Our mower cuts with small blades that swing freely on two discs and fold back when they hit a stone. We need 40,000 a year for production, plus spares, so each must be cheap to throw away.

Radii count from the disc's axis. Each disc has two pivots at 77 mm and two at 48. A pivot is a screw with a 5 mm shoulder, 1.2 mm long, under a 9 mm head. The disc turns at 3,000 rpm. The outer blades must sweep a radius of at least 102 mm, but stay under 106, as the other disc's axis is 213 mm away. The inner blades may swing right round, and must clear a washer of 15 mm radius in the middle.

The same blade goes on all pivots. It works in wet grass and sand, and a disc may run either way.

Forty thousand a year and a flat shape make this a stamping: strip of 0.6 mm, blanked and pierced in one stroke. Stainless 420 hardens enough to hold an edge and doesn't rust in wet grass.

The blade is 35 x 18 mm, with its hole 8.5 mm from one end. From the outer pivot its corners sweep 104 mm. Swung inward from the inner pivot, they stay 20 mm from the axis and clear the washer.

The hole is 5.3 mm on a 5 mm shoulder, and the blade is half as thick as the shoulder is long, so it swings freely after the screw is tight. At 3,000 rpm a blade of 2.4 g, with its centre at 86 mm, pulls with about 20 N. That is 3 MPa beside the hole, so thin strip is enough.

Both long edges are ground to 18°, so it cuts in either direction. A short oblique slot lies beyond the hole.

The part in FreeCAD (millimetres):

```python
"""Blade. The origin is the middle of its hole, not the disc's axis; the face at z = 0 lies toward the disc."""

import math
import FreeCAD as App
import Part
from FreeCAD import Vector

BLADE = (35, 18, 0.6)
BLADE_HOLE = 8.5


def tan(degrees):
    return math.tan(math.radians(degrees))


def slot(a, b, width, height):
    a, b = Vector(*a), Vector(*b)
    along = b - a
    length = along.Length + width
    body = Part.makeBox(length, width, height, Vector(-length / 2, -width / 2, 0))
    corners = [e for e in body.Edges if e.BoundBox.ZLength > height / 2]
    body = body.makeFillet(width / 2 - 0.05, corners)
    turn = App.Rotation(Vector(0, 0, 1), math.degrees(math.atan2(along.y, along.x)))
    return body.transformed(App.Placement((a + b) * 0.5, turn).toMatrix())


BEVEL, BLADE_BORE, BLADE_SLOT = 18, 5.3, ((17, -1.2), (19.4, 1.2), 5)

length, width, thickness = BLADE
top = width / 2 - thickness / tan(BEVEL)
profile = Part.makePolygon([
    Vector(-BLADE_HOLE, -width / 2, 0),
    Vector(-BLADE_HOLE, width / 2, 0),
    Vector(-BLADE_HOLE, top, thickness),
    Vector(-BLADE_HOLE, -top, thickness),
    Vector(-BLADE_HOLE, -width / 2, 0),
])
blade = Part.Face(profile).extrude(Vector(length, 0, 0))
blade = blade.cut(Part.makeCylinder(BLADE_BORE / 2, thickness))
blade = blade.cut(slot(*BLADE_SLOT, thickness))

result = blade
Part.show(result)
```
